This cover closes the top of a drone's rear body tub against a hose (IP65) and years of sun. Datum: the tub's flat rim, on the centreline at its front edge, y rearward. The tub runs back to y = 252 mm and is 439 mm wide over its hinge ears. M3 inserts lie at rim level at (±102, 30), (±176, 109) and (±17, 217). A soft gasket 4 mm thick lies on the rim and seals at 2.8 mm. A battery, 175 mm wide, drops through a well that is open at the front, 183 mm wide and 118 mm deep. Behind it a connector nose of 76 x 25 mm stands up at y = 144, from a shoulder of 86 x 35 mm that is level with the rim and carries a ring of the same gasket. The battery's overhang comes down to 42 mm above the rim there. We build 3,000 a year.

Sun and weather point to ASA, moulded 2.2 mm thick and parted along the rim. The sides lean in by 12°, so the shell leaves its tool easily.

The gasket must be squeezed by a set amount, whatever the screwdriver does. Each of the six screw bosses therefore reaches 2.8 mm below the canopy's edge and stands on the tub. The heads sit in sunk wells on 2 mm of material, with 4.2 mm holes to take up tolerance. Four of the screws, at (±102, 30) and (±17, 217), stand inside the gasket: past bare heads, hose water in the wells would run down the holes and out under the bosses into the tub. Each of these four therefore gets a washer of EPDM rubber, 3 x 6 x 1 mm, under its head; the wells, 7 mm wide, have room for it, and an M3 x 8 screw still reaches 5 mm into the tub.

The shell rises to 39 mm above the rim in the middle, which leaves 3 mm under the battery's overhang. Two openings pass through it: the well, about 183 mm wide and open at the front, and a window of about 79 x 28 mm for the connector's nose. Beside the ears the outline steps out beyond the rim, so a thin inner rib on each side presses the gasket there.

CAD program (CadQuery, mm):

```python
"""Rear canopy. z points up and y rearward; the brief's datum lies at (0, 94, 696)."""

import math
import cadquery as cq

Z = cq.Vector(0, 0, 1)
DRAFT, DEEP_DRAFT = 1, 0.6
M3_LOOSE = 4.2
HEAD_ROOM = 7.5
REAR_ROOT = (206, 264)
REAR_SWEEP = 24
FLANK_X = 162
REAR_RIM_Z = 696
BAY_REAR = 94
REAR_CORNER, TAIL_ROOT, TAIL_CORNER, TAIL_TIP = (FLANK_X, 272), (62, 312), (57, 338), (0, 346)
GASKET_GAP = 2.8
CANOPY_WALL = 2.2
GATE_PAD_X = 130
REAR_CANOPY_SCREWS = [(102, 124), (176, 203), (17, 311)]  # the first and last stand inside the gasket: a rubber washer, 3 x 6 x 1, seals each head
COVER_T = 2
WELL_HALF = 90
WELL_BACK = 211
CONNECTOR_Y = 238
CONNECTOR_NOSE = (76, 25)

FOOT_Z = REAR_RIM_Z + GASKET_GAP
SCREWS = [(side * x, y) for x, y in REAR_CANOPY_SCREWS for side in (1, -1)]


def tan(degrees):
    return math.tan(math.radians(degrees))


def cos(degrees):
    return math.cos(math.radians(degrees))


def polar(r, degrees):
    return r * math.cos(math.radians(degrees)), r * math.sin(math.radians(degrees))


def rect(x0, x1, y0, y1):
    return [(x0, y0), (x1, y0), (x1, y1), (x0, y1)]


def both_sides(half):
    """An outline from its half on the +x side."""
    return [*half, *((-x, y) for x, y in reversed(half) if x)]


def inset(outline, by):
    """The outline moved inward, with sharp corners."""
    points = [cq.Vector(x, y, 0) for x, y in outline]
    following = points[1:] + points[:1]
    edges = [(b - a).normalized() for a, b in zip(points, following)]
    turn = math.copysign(1, sum(a.cross(b).z for a, b in zip(points, following)))
    inward = [Z.cross(e) * turn for e in edges]
    moved = [p + (m + n) * (by / (1 + m.dot(n))) for p, m, n in zip(points, inward[-1:] + inward, inward)]
    return [(p.x, p.y) for p in moved]


def frustum(outline0, z0, outline1, z1):
    """A flat-faced solid between two outlines with matching corners."""
    near = [cq.Vector(x, y, z0) for x, y in outline0]
    far = [cq.Vector(x, y, z1) for x, y in outline1]
    walls = [(near[k - 1], near[k], far[k], far[k - 1]) for k in range(len(near))]
    faces = [cq.Face.makeFromWires(cq.Wire.makePolygon(corners, close=True)) for corners in (near, far, *walls)]
    return cq.Workplane(obj=cq.Solid.makeSolid(cq.Shell.makeShell(faces)))


def slab(outline, z0, z1, draft=0, by=0):
    """The outline, inset by `by`, extruded from z0 to z1 and narrowing by its draft."""
    return frustum(inset(outline, by), z0, inset(outline, by + abs(z1 - z0) * tan(draft)), z1)


def screw_cones(z, d, length):
    """Round bosses or wells at the screws, widening upward by their draft."""
    cone = cq.Solid.makeCone(d / 2, d / 2 + length * tan(DRAFT), length)
    return cq.Workplane(obj=cq.Compound.makeCompound([cone.moved(cq.Location((x, y, z))) for x, y in SCREWS]))


def hump_outline(z, by):
    """The hump's section at height z, its leaning walls moved inward by `by`."""
    rise = z - 705
    shift = rise * tan(66) + by / cos(66)
    side, front = 156 - shift, 170 + shift
    run, fall = 156, 334 - 266
    back = 334 - (rise * tan(52) + by / cos(52)) * math.hypot(run, fall) / run
    return both_sides([(side, front), (side, back - side * fall / run), (0, back)])


def rear_canopy_form(by):
    ear_plane = cq.Plane(origin=(*REAR_ROOT, 0), xDir=(*polar(1, REAR_SWEEP), 0), normal=(0, 0, -1))
    ear = [ear_plane.toWorldCoords(p).toTuple()[:2] for p in ((-11, 43, 0), (0, 33, 0), (-4, -28, 0))]
    outline = both_sides([(FLANK_X, BAY_REAR), (FLANK_X, ear[0][1] - 35 - 6), *ear, (FLANK_X - 5, REAR_CORNER[1] + 2), TAIL_ROOT, TAIL_CORNER, TAIL_TIP])
    hump = frustum(hump_outline(706 - by, by), 706 - by, hump_outline(735 - by, by), 735 - by)
    w, l = (size / 2 + 1 for size in CONNECTOR_NOSE)
    well = rect(-WELL_HALF - 1, WELL_HALF + 1, 0, WELL_BACK + 1)
    connector = rect(-w, w, CONNECTOR_Y - l, CONNECTOR_Y + l)
    return (
        slab(outline, FOOT_Z - 2 * by, 712 - by, 12, by * 0.6)
        .union(hump)
        .cut(slab(well, 690, 760, -2, -by))
        .cut(slab(connector, 690, 760, -2, -by))
    )


within_skin = rear_canopy_form(1.5)

# pad for the mould's gate
gate_pad = slab(rect(GATE_PAD_X - 7, GATE_PAD_X + 7, BAY_REAR - 0.6, BAY_REAR + 1), FOOT_Z, FOOT_Z + 2.2, DRAFT)

# presses the gasket beside the ears
rib = slab(rect(FLANK_X - 2.3, FLANK_X - 0.7, 170, REAR_CORNER[1] + 1.5), FOOT_Z, 710.5, -DEEP_DRAFT).intersect(within_skin)

# sunk seats for the screws: their bosses under the skin, and the wells
bosses = screw_cones(REAR_RIM_Z, HEAD_ROOM + 3.5, 60).intersect(within_skin)
wells = screw_cones(REAR_RIM_Z + COVER_T, HEAD_ROOM - 0.5, 60)
holes = cq.Workplane("XY", origin=(0, 0, REAR_RIM_Z - 1)).pushPoints(SCREWS).circle(M3_LOOSE / 2).extrude(4)

result = (
    rear_canopy_form(0)
    .union(gate_pad)
    .cut(rear_canopy_form(CANOPY_WALL))
    .union(rib)
    .union(rib.mirror("YZ"))
    .union(bosses)
    .cut(wells)
    .cut(holes)
)
```
